- Spreads a wave spring's push over a friction lining in a slip clutch.
- Hub: a 23 mm journal with two opposite flats, 22 mm across. The ring must turn with it and slide freely by a few tenths as the lining wears.
- Spring: 23.6 bore, 27.6 outside, 66 N, touching at its wave crests only.
- Lining: 30 outside, 23.4 bore, bonded to the ring's other face.
- Torque from the lining: 0.34 N m.
- Axial room: 1.0 mm. The motor windings around it leave a 35.8 mm opening.
- Dry, with some lining dust.
- 9,000 a year.

A flat washer does this job if its hole takes the drive. I make the bore 23.2 mm with two flats 22.2 apart, so it has 0.1 mm a side on the hub and slides without jamming. When the clutch slips, the flats' corners carry the torque: 0.34 N m over 2 × 3.3 mm is about 50 N each, which 1 mm of mild steel bears.

The outside is 31 mm. That backs the 30 mm lining right to its edge with 0.5 mm to spare for bonding, and keeps 2.4 mm from the windings. The ring fills the 1 mm of height.

Hole, flats and outline are all one flat profile, so it is stamped from DC01 sheet. Tumbling takes off the burr, which would otherwise hold the lining away or catch on the flats. A thin phosphate layer follows.

CAD program (CadQuery, mm):

```python
"""Large pressure ring. Slides on the hub's flats; the clutch spring presses it and its lining against the plate that slips"""

import cadquery as cq

PRESSURE_RING = 1
CLUTCH_WALL = 1.5
CLUTCH_FLAT = 0.5
CLUTCH_PLAY = 0.2  # of the pressure ring on the hub, on the diameter
LARGE_KIT = dict(shaft=20, lining=30)


def clutch_journal(k):
    return k["shaft"] + 2 * CLUTCH_WALL


def pressure_ring_sizes(k):
    """Outside, bore, and the bore across its flats."""
    bore = clutch_journal(k) + CLUTCH_PLAY
    return k["lining"] + 1, bore, bore - 2 * CLUTCH_FLAT


k = LARGE_KIT

outside, bore, flats = pressure_ring_sizes(k)
opening = (
    cq.Workplane("XY")
    .circle(bore / 2)
    .extrude(PRESSURE_RING)
    .intersect(cq.Workplane("XY").box(flats, outside, PRESSURE_RING, centered=(True, True, False)))
)
ring = cq.Workplane("XY").circle(outside / 2).extrude(PRESSURE_RING).cut(opening)

result = ring
```
